Where a servo motor's coils leave the stator, an inner and an outer layer of end turns pass each other and may belong to different phases of a 200 V class supply; this part keeps them apart. The free space is a ring between radii 47.4 and 47.8 mm, from 4.8 to 14 mm beyond the stack's end face, after which the wires cross from one layer to the other. It goes in while the coils are being placed, is then varnished and baked with them, and there is one at each end of the stator, so 40,000 a year.

The space is a thin ring, so the part is a band of class F tape, PET film faced with fleece, 0.25 mm thick in all. Plain PET film is good for only 130 °C, and the winding's thermostat opens at 140 °C. The tape comes off the reel at its final width, is rolled to a radius of 47.45 mm and cut off. Nothing is punched, and there is no waste.

At 8 mm wide it covers the layers from 5.5 to 13.5 mm beyond the stack and stops just short of the crossing wires, which would otherwise have to pierce it. The thickness leaves about 0.1 mm of the slit on the outside, so the coils need not be forced.

The ends stay 0.5 mm apart. The open band can be sprung into place between the layers, and its ends do not lap, which would double the thickness. The varnish then holds it, so it has no tabs or holes.

The model, in build123d:

```python
"""Phase separator."""

from build123d import *

LINER_T = 0.25
LAYER_R = 46.8
COIL_FLARE = 0.8
SEPARATOR_W = 8
SEPARATOR_R = LAYER_R + COIL_FLARE - 0.15
SEPARATOR_GAP = 0.5
UPWARD = (Align.CENTER, Align.CENTER, Align.MIN)

with BuildPart() as band:
    Cylinder(SEPARATOR_R + LINER_T, SEPARATOR_W, align=UPWARD)
    Cylinder(SEPARATOR_R, SEPARATOR_W, align=UPWARD, mode=Mode.SUBTRACT)
    Box(2 * SEPARATOR_R, SEPARATOR_GAP, SEPARATOR_W, align=(Align.MIN, Align.CENTER, Align.MIN), mode=Mode.SUBTRACT)

result = band.part
```
